The torch on a welding robot is live, and the arm it hangs from is earthed. This piece goes between them and must also keep them in line.
- Arm side: a flat flange, 75 mm across, with a recess 50 mm wide and 3 mm deep and a 44 mm bore.
- Torch side: an aluminium mount, 75 mm across, with a 38 mm bore.
- Six M4 screws on a 63 mm circle clamp the stack, in insulating sleeves of 5.5 mm outside.
- A 4 mm ceramic dowel on the same circle, at 30°.
- The torch cable's union, 27.5 mm across, passes through the middle.
- Load: 100 N at the flange; heat and spatter from the arc.
- 2,000 a year.

It has to insulate, stay stiff under clamping screws and bear some heat. Phenolic laminate does all three, and it turns from tube like metal.

The body is 75 mm across and 4 mm thick, so live and earthed metal are 4 mm apart at the rim. A 49.9 mm spigot, 2.5 mm high, centres it in the flange. One of 37.9 mm, 2 mm high, centres the torch mount. Both are turned on the same piece, which keeps the torch in line with the arm.

The bore is 32 mm: 2.25 mm clear of the union all round, yet smaller than the metal bores on either side. A current creeping along the inside therefore has about 17 mm to go.

Six 5.6 mm holes take the screw sleeves. The dowel's hole is 4.5 mm, because the dowel locates flange and mount, not the disc.

The part in CadQuery (millimetres):

```python
"""Insulating disc. The origin is the centre of the robot's wrist, on the disc's axis; +z points to the arm, and the flange's face lies at z = -105."""

import math
import cadquery as cq

FLANGE_OUT = 105
CLEAR = {3: 3.4, 4: 4.5, 5: 5.5, 6: 6.6, 8: 9, 10: 11, 16: 18}  # ISO 273

FLANGE_D = 75
TOOL_CIRCLE = 63
TOOL_DOWEL = [(TOOL_CIRCLE / 2 * math.cos(math.radians(30)), TOOL_CIRCLE / 2 * math.sin(math.radians(30)))]
DISC_UNDER = -FLANGE_OUT - 4
EDGE = 0.3

# Stepped disc with its bore
disc = (
    cq.Workplane("XY", origin=(0, 0, DISC_UNDER - 2))
    .circle(37.9 / 2).extrude(2)
    .faces(">Z").workplane().circle(FLANGE_D / 2).extrude(4)
    .faces(">Z").workplane().circle(49.9 / 2).extrude(2.5)
    .faces(">Z").workplane().hole(32)
)

# Sharp edges: both ends, then the rim
disc = disc.faces("<Z or >Z").edges().chamfer(EDGE)
disc = disc.edges(cq.selectors.RadiusNthSelector(-1)).chamfer(EDGE)

# Bush holes and dowel hole
disc = (
    disc.faces(">Z").workplane(origin=(0, 0, 0))
    .polarArray(TOOL_CIRCLE / 2, 0, 360, 6).hole(5.6)
    .faces(">Z").workplane(origin=(0, 0, 0))
    .pushPoints(TOOL_DOWEL).hole(CLEAR[4])
)

result = disc
```
